Two columns of plug-in modules, one module above another, need a wall at each side: two left and two right walls a unit, 16,000 a year. Datum: the wall's face toward the bay, rack face y 0, mid-height z 0; y runs back, mm.

- Floor and lid: painted galvanised steel, inner faces z ±42.05, 1 mm thick, slots 8.4 × 1.4 at y 22/120; M3 screws at y 193, 6.5 into the bay.
- Backplane: front face y 199; M3 at z ±29, 6.5 into the bay; its pins need z ±20 free.
- Post ahead: ends at y 8.
- Modules: 1.1 kg, 95.5 × 40.8, in a 96.3 bay. The upper one rests at z 0.5; the lower one's top is at z −1.25. Cases stop at y 187.
- Right walls: bolts pass 2.4 beyond the face, y 8.5–14.5, z −5.45/37.1, 3.8 high.
- Left walls: Ø4.2 clinched pins, y 172, z 30.5/21.5/−21.05.

The wall must earth the backplane.

At 16,000 a year a progressive die pays, and it pays best if one pressing serves both sides. So I centre the ledge on mid-height: turned upside down, a right wall becomes a left one. It carries both the bolt notches and the pin holes, used or not.

The material is 1 mm galvanised steel, left bare so that its screwed lugs can conduct to earth. But floor and lid are painted, so the wall as drawn has no sure path to earth: before painting, the floor's inner face must be masked, 12 × 12 round each screw at y 193. The ledge is lanced from the wall, 152 long and standing 7.5 into the bay. Its top is at z 0.5, and 0.75 remains above the lower module. Two more lanced tabs, 10 wide, stop the cases at y 187.

Two tabs at the top and two at the bottom locate the wall in floor and lid. Four bent lugs with drawn M3 threads hold it and the backplane. Bolt notches are 5.6 high or more for the 3.8 bolt, and the rear edge is cut back 3 mm over the backplane's pins.

The part in CadQuery (millimetres):

```python
"""Partition. Side of a bay, which lies toward -x; turned upside down it is a bay's left side."""

import cadquery as cq

LEFT = (-1, 0, 0)
FRONT = (0, -1, 0)
BACK = (0, 1, 0)
UP = (0, 0, 1)
HEIGHT = 86.1
SHEET = 1
RELIEF = 1.5  # a slit at each end of a flange
GAP = 0.1
MID = HEIGHT / 2
COLLAR = {3: 1, 4: 1.1}  # height of a tapped collar
BAY_Z = (SHEET, MID + SHEET / 2)
BAY_POST = (4.6, 8)
LEDGE_Y, LEDGE_L, STOP, STOP_Z = (12, 164), 8, (10, 5), 12
WALL_TABS_Y = (22, 120)
WALL_TAB_L = 8
PEG_D = 4.2
PEG_Y = 172
RECTIFIER_PEG_Z = 21
CONTROLLER_PEG_Z = 30
CASE_END = 187
BACKPLANE_Y = 199
LUG_W, LUG_L, LUG_Z, LUG_HOLE, FOOT_Y = 10, 11, 29, 6.5, 193
LATCH_Z = 36.6
BOLT_Y = (BAY_POST[1] + 0.5, 14.5)
BOLT_SEAT = 5.6


def seat(x, y, z, out):
    """Where a fastener bears; its head looks along out."""
    return cq.Plane(origin=(x, y, z), normal=out)


PEGS_Z = [BAY_Z[1] + CONTROLLER_PEG_Z, *[z + RECTIFIER_PEG_Z for z in BAY_Z]]
WALL_SEATS = [place for s in (-1, 1) for place in (seat(-LUG_HOLE, FOOT_Y, s * (MID - SHEET), (0, 0, s)), seat(-LUG_HOLE, BACKPLANE_Y, s * LUG_Z, BACK))]
WALL_LANCES = [(cq.Plane(origin=(SHEET / 2, sum(LEDGE_Y) / 2, 0), xDir=FRONT, normal=LEFT), LEDGE_Y[1] - LEDGE_Y[0], LEDGE_L),
               *[(cq.Plane(origin=(SHEET / 2, CASE_END + SHEET / 2, z), xDir=UP, normal=LEFT), *STOP) for z in (-STOP_Z, STOP_Z)]]


def flange(body, corner, back, up, width, height, t=SHEET):
    """Edge flange with bend reliefs; corner is the middle of its outside edge."""
    plane = cq.Plane(origin=corner, xDir=back, normal=cq.Vector(back).cross(cq.Vector(up)))
    root = 2 * t + 1
    relief = cq.Workplane(plane).box(root, t, width + 2 * RELIEF, centered=(False, False, True))
    strip = (
        cq.Workplane(plane)
        .moveTo(root, 0)
        .lineTo(2 * t, 0)
        .tangentArcPoint((0, 2 * t), relative=False)
        .lineTo(0, height)
        .lineTo(t, height)
        .lineTo(t, 2 * t)
        .tangentArcPoint((2 * t, t), relative=False)
        .lineTo(root, t)
        .close()
        .extrude(width / 2, both=True)
    )
    return body.cut(relief).union(strip)


def collars(body, seats, d=3, t=SHEET):
    """Tapped collars, drawn inward from a sheet that begins at the seats."""
    depth = t + COLLAR[d]
    for place in seats:
        body = body.union(cq.Workplane(place).circle((d + t) / 2).extrude(-depth))
        body = body.cut(cq.Workplane(place).circle(d / 2).extrude(-depth))
    return body


top, start, seat_l = MID - SHEET, BAY_POST[1] + GAP, BOLT_Y[1] + 1
panel_l = FOOT_Y + LUG_W / 2 - start

wall = cq.Workplane("YZ").center(start + panel_l / 2, 0).rect(panel_l, 2 * (top - GAP)).extrude(SHEET)
for y in WALL_TABS_Y:
    tab = cq.Workplane("YZ").center(y, 0).rect(WALL_TAB_L, HEIGHT).extrude(SHEET)
    wall = wall.union(tab.edges("|X").chamfer(0.6))
for z, h in zip(BAY_Z, (BOLT_SEAT, 2 * BOLT_SEAT)):
    room = (
        cq.Workplane("YZ")
        .moveTo(0, z + LATCH_Z - BOLT_SEAT / 2 - MID)
        .rect(seat_l, h, centered=False)
        .extrude(SHEET)
    )
    wall = wall.cut(room)  # room for a bolt
wall = wall.cut(
    cq.Workplane("YZ").pushPoints([(PEG_Y, MID - z) for z in PEGS_Z]).circle(PEG_D / 2).extrude(SHEET)
)
wall = wall.cut(
    cq.Workplane("YZ").center(FOOT_Y + LUG_W / 2, 0).rect(6, 40).extrude(SHEET)
)  # room for the backplane's pins

for s in (-1, 1):
    wall = flange(wall, (SHEET, FOOT_Y, s * top), (0, 0, -s), LEFT, LUG_W, LUG_L + SHEET)
    wall = flange(wall, (SHEET, BACKPLANE_Y, s * LUG_Z), FRONT, LEFT, LUG_W, LUG_L + SHEET)
wall = collars(wall, WALL_SEATS)
for root, w, l in WALL_LANCES:
    wall = wall.cut(cq.Workplane(root).box(w, l, SHEET, centered=(True, False, True)))
    wall = wall.union(cq.Workplane(root).box(w, SHEET, l, centered=(True, True, False)))

result = wall
```
